Under one corner of a cart's deck hang a sounder with beacon (1.3 kg) and a junction box (0.5 kg). The deck is 10 mm plate whose top must stay flat and unbroken, so neither can be bolted through it. Design what they are fixed to.

Positions are from the sounder's centre, x toward the middle of the cart and y outboard:
- Sounder: two M6 bolts at y = ±118; base 84 x 256.
- Junction box: centre at x = 175, y = 60; two M6 bolts 130 apart along y; footprint 100 x 150.
- Both bases are 8 thick and take M6 x 16 bolts.
- The pocket under the deck is 400 along x and 370 along y, between welded plates and beams. From the sounder's centre it reaches 87 toward the cart's end and 152 outboard.
- The cart jolts over rail joints. Sixty a year.

The deck may not be pierced, so the threads need metal of their own below it. One plate for both units keeps their four holes in true relation and is placed once, where separate bosses would each need locating overhead.

I make it 10 mm S235, laser-cut and welded to the deck's underside. An M6 x 16 bolt goes 8 mm past its base, so it gets more than a diameter of thread and still ends 2 mm short of the deck. The holes are tapped right through, which is quicker than blind ones.

At 290 x 280 it lies under the whole of both bases with at least 5 mm to spare, so neither rocks on an edge. It leaves room in the pocket for the weld all round. The corners have a radius of 10.

The model, in build123d:

```python
"""Alarm pad, from the middle of its lower face: z up to the deck, y outboard, and x toward the cart's end, opposite to the brief's x. The sounder's centre is at x = 85, y = 0."""

from build123d import *

PLATE = 10
ALARM_BOLTS = 236
ALARM_PAD, ALARM_PAD_AT, FRONT_ALARM_AT, JUNCTION_AT, JUNCTION_BOLTS = (290, 280), (1570, 1165), (1655, 1165), (1480, 1225), 130
ALARM_PAD_HOLES = [(at[0] - ALARM_PAD_AT[0], at[1] - ALARM_PAD_AT[1] + side * apart / 2) for at, apart in ((FRONT_ALARM_AT, ALARM_BOLTS), (JUNCTION_AT, JUNCTION_BOLTS)) for side in (1, -1)]

with BuildPart() as plate:
    with BuildSketch():
        RectangleRounded(*ALARM_PAD, PLATE)
    extrude(amount=PLATE)
    with Locations(*ALARM_PAD_HOLES):
        Hole(6 / 2)

result = plate.part
```
